A satellite antenna, 32 mm in diameter, 68 mm tall and 25 g, stands on top of a drone's mast and needs a support that steadies it against knocks without shading its signal. On the common axis, the mast's head below is flat and 43 mm across; the antenna's base has two M2.5 threads 11 mm to either side, reached by screws from below through the head, and a 9 mm thick connector hangs 10.5 mm down from its centre into a recess in the head. It lives outdoors, and the year's need is 200.

Metal round the antenna would disturb its reception, so the seat is PA6. The part is round and only 200 are needed, so turning it from bar is cheaper than a mould.

It is a cup. The 3 mm floor is clamped between the head and the antenna by the two screws, which pass through 2.9 mm holes. A 13 mm centre hole lets the connector through with 2 mm to spare all round.

The cup's wall rises 21.5 mm round the antenna, nearly a third of its height, with a bore of 32.3 mm for an easy fit. It shields the antenna's foot from direct blows, but it doesn't relieve the two screws: they hold the cup too, and still take every sideways knock. Once the antenna leans on the wall, the two tip as one over the head's edge, 21.5 mm from the axis, instead of over the antenna's own at 16 mm, and the screws' pull is then about a quarter less. The outside is 45 mm across, which makes the wall more than 6 mm thick, and the top edge is chamfered.

The cup opens upward and has no drain: left unsealed, the 0.15 mm gap round the antenna would fill with the rain that runs down it, and the water would creep under its base to the connector. So a bead of neutral-cure silicone, which gives off no acid to corrode the connector, closes the bore's chamfered mouth all round once the antenna is screwed down. The mouth is only 0.65 mm wide at the top, too little for a lasting bead, so the silicone is smoothed into a 3 mm fillet between the cup's flat rim and the antenna. It has to be cut before the antenna can come off, and laid afresh afterwards.

The model, in CadQuery:

```python
"""Antenna seat."""

import cadquery as cq

M25_CLEAR = 2.9
SEAT_D = 45
SEAT_H = 24.5
SEAT_FLOOR = 3
ANTENNA_D = 32
SMA_HOLE = 13
ANTENNA_SCREWS = [(-11, 0), (11, 0)]


def revolved(points):
    """Revolve about z, from (diameter, z) corners."""
    section = [(d / 2, z) for d, z in points]
    return cq.Workplane("XZ").polyline(section).close().revolve(360, (0, 0), (0, 1))


SEAT_OUTSIDE = [(SEAT_D, 0), (SEAT_D, SEAT_H - 1.5), (SEAT_D - 3, SEAT_H)]
SEAT_INSIDE = [(ANTENNA_D + 1.3, SEAT_H), (ANTENNA_D + 0.3, SEAT_H - 0.5), (ANTENNA_D + 0.3, SEAT_FLOOR), (SMA_HOLE, SEAT_FLOOR)]  # the mouth is sealed with silicone once the antenna is in

seat = revolved(SEAT_OUTSIDE + SEAT_INSIDE + [(SMA_HOLE, 0)])
screw_holes = cq.Workplane("XY").pushPoints(ANTENNA_SCREWS).circle(M25_CLEAR / 2).extrude(SEAT_FLOOR)

result = seat.cut(screw_holes)
```
